Two of these members, facing each other, form the cage of a portable generator, so 40,000 are needed a year. From a datum at the middle of the bottom run's axis (x along, y towards the partner, z up), the uprights stand at x = ±374 mm and the top arms lie at z = 600 mm, ending at y = 240 mm against the partner's arms; the parts that join it are notched for a 31.75 mm round member, with cross members at x = ±172 mm, rails on the uprights centred at z = 458 mm and, at one end, a 32 mm high rail at z = 73 mm, and top ties at y = 102 mm. A lifting handle pivots at x = 413 mm, z = 503 mm and takes 200 N upwards 322 mm further out; the cage lives outdoors in rain.

One continuous tube gives the bottom run, both uprights and both arms without a corner weld. I use S235 steel tube, 31.75 mm to suit the notches, with a 1.5 mm wall, bent four times over a mandrel and powder coated after welding.

The handle puts 200 x (322 + 39) = 72 Nm into the upright. Even if one side of the joint took it all, the stress would be 72,200 / 1,030 = 70 MPa.

All four bends have a 56 mm centre-line radius, so one bending tool does them. The low rail's lower edge is at z = 73 - 16 = 57 mm, so the bottom bend ends just below it and the rail meets straight tube. That radius is under two tube diameters, hence the mandrel. A 4 mm hole in the underside of the bottom run lets water drain out.

CAD program (FreeCAD, mm):

```python
"""Hoop."""

import math

import FreeCAD as App
import Part
from FreeCAD import Vector

TUBE = 31.75
TUBE_WALL = 1.5
BEND = 56
VENT = 4
TUBE_R = TUBE / 2
HALF_X, HALF_Y = 374, 240
LOW_Z = 93
TOP_Z = 693

h = TOP_Z - LOW_Z
points = [
    Vector(-HALF_X, HALF_Y, h),
    Vector(-HALF_X, 0, h),
    Vector(-HALF_X, 0, 0),
    Vector(HALF_X, 0, 0),
    Vector(HALF_X, 0, h),
    Vector(HALF_X, HALF_Y, h),
]

# straight runs joined by quarter bends at the square corners
edges = []
start = points[0]
for before, corner, after in zip(points, points[1:], points[2:]):
    d_in = (corner - before).normalize()
    d_out = (after - corner).normalize()
    bend_start = corner - d_in * BEND
    bend_mid = corner + (d_out - d_in) * (BEND * (1 - math.sqrt(0.5)))
    bend_end = corner + d_out * BEND
    edges.append(Part.LineSegment(start, bend_start).toShape())
    edges.append(Part.Arc(bend_start, bend_mid, bend_end).toShape())
    start = bend_end
edges.append(Part.LineSegment(start, points[-1]).toShape())
path = Part.Wire(edges)


def sweep(radius):
    circle = Part.Circle(points[0], Vector(0, -1, 0), radius)
    return path.makePipeShell([Part.Wire(circle.toShape())], True, False)


p = sweep(TUBE_R).cut(sweep(TUBE_R - TUBE_WALL))
p = p.cut(Part.makeCylinder(VENT / 2, TUBE, Vector(0, 0, 0), Vector(0, 0, -1)))  # drain

result = p
Part.show(result)
```
